- Stiffens a 12.7 mm aluminium plate where two studs pass through it, and holds those studs firmly.
- Datum: the plate's rear face, midway between the studs.
- Studs: 3/8-16 hex screws at x ±57, put in from behind. Each has a 2.4 mm lock washer and a 6.1 mm head at the back.
- The plate has two counterbored holes for 1/4-20 cap screws at x ±32, on the same level. The screws reach 12.8 mm past the plate.
- A rail runs past, 34.9 mm behind the plate. Nothing may touch it.
- Load: 250 N along each stud, and the tightening of the stud's nuts in front.
- Weld shop, indoors; 120 a year.

The rail limits the depth. The stud heads and washers need 8.5 mm of the 34.9 mm, which leaves 26.4 mm. A bar 22.2 mm deep keeps 4.2 mm clear of the rail.

That depth gives each stud 22.2 mm of thread, more than twice its diameter. This is ample in aluminium, so the bar is 6061-T6, milled from flat bar and anodised with the threads masked. Because the studs are threaded into the bar, they stay still while the nuts in front are set.

The bar is 140 mm long and 25.4 mm high, which leaves about 8 mm of metal around each stud. All four holes are tapped right through, so the tap runs out freely. The two 1/4-20 threads hold the bar in place before the studs go in.

CAD program (CadQuery, mm):

```python
"""Backing bar."""

import cadquery as cq

IN = 25.4
UNC4 = IN / 4
UNC6 = 3 / 8 * IN
BAR = 7 / 8 * IN  # the bar's depth, from the plate toward the rail
BACKING_L = 140
BACKING_H = IN
BACKING_X = 32
STUD_X = 57

result = (
    cq.Workplane("XY")
    .box(BACKING_L, BAR, BACKING_H, centered=(True, False, True))
    .faces("<Y")
    .workplane(origin=(0, 0, 0))
    .pushPoints([(-STUD_X, 0), (STUD_X, 0)])
    .hole(UNC6)
    .faces("<Y")
    .workplane(origin=(0, 0, 0))
    .pushPoints([(-BACKING_X, 0), (BACKING_X, 0)])
    .hole(UNC4)
)
```
